Fitters reach the tension and coupling screws of our axis through 5 mm key holes. Between services these must be shut against dust. Every hole ends in a round seat, 10.5 mm in diameter and 3 mm deep, in anodised aluminium; at the axis's ends the hole lies 2 mm off the seat's centre. There are five seats on an axis, so 5,000 closures a year. They go in by thumb, stay in under vibration in any position, and come out with a fingernail or a blade, many times over. Nothing pushes on them from inside.

One soft push-in plug serves all five seats. TPE grips plain aluminium and recovers after every removal, where a hard plastic would need a snap edge in the seat.

The body is 10.6 mm across, with a ridge that adds 0.2 mm all round, 11 mm in total, set 1 mm from the inner end. The 10.5 mm seat squeezes the ridge most, and that holds the plug. A chamfer below it leads the plug in.

The plug is hollow from below, with a 1.2 mm skirt and a 1.2 mm crown. The skirt can give way inward, so a thumb is enough to seat it, and the even wall moulds without sink marks. At 3.2 mm high it stands 0.2 mm out of the seat, which gives a blade an edge to find.

The model, in FreeCAD:

```python
"""Plug."""

import FreeCAD as App
import Part
from FreeCAD import Vector

LEAD = 0.3  # height over which the ridge slopes back to the body
RIB = 0.2  # how far the ridge that grips the seat stands out from the body
PLUG_D, PLUG_H, PLUG_WALL, PLUG_CHAMFER, PLUG_RIB_Z = 10.6, 3.2, 1.2, 0.4, 1


def turned(outline):
    """A solid of revolution about z from its (radius, height) outline."""
    points = [Vector(x, 0, z) for x, z in outline]
    profile = Part.Face(Part.makePolygon(points + points[:1]))
    return profile.revolve(Vector(0, 0, 0), Vector(0, 0, 1), 360)


r, crown = PLUG_D / 2, PLUG_H - PLUG_WALL

result = turned([(0, crown), (r - PLUG_WALL, crown), (r - PLUG_WALL, 0), (r - PLUG_CHAMFER, 0), (r + RIB, PLUG_RIB_Z), (r, PLUG_RIB_Z + LEAD), (r, PLUG_H), (0, PLUG_H)])
Part.show(result)
```
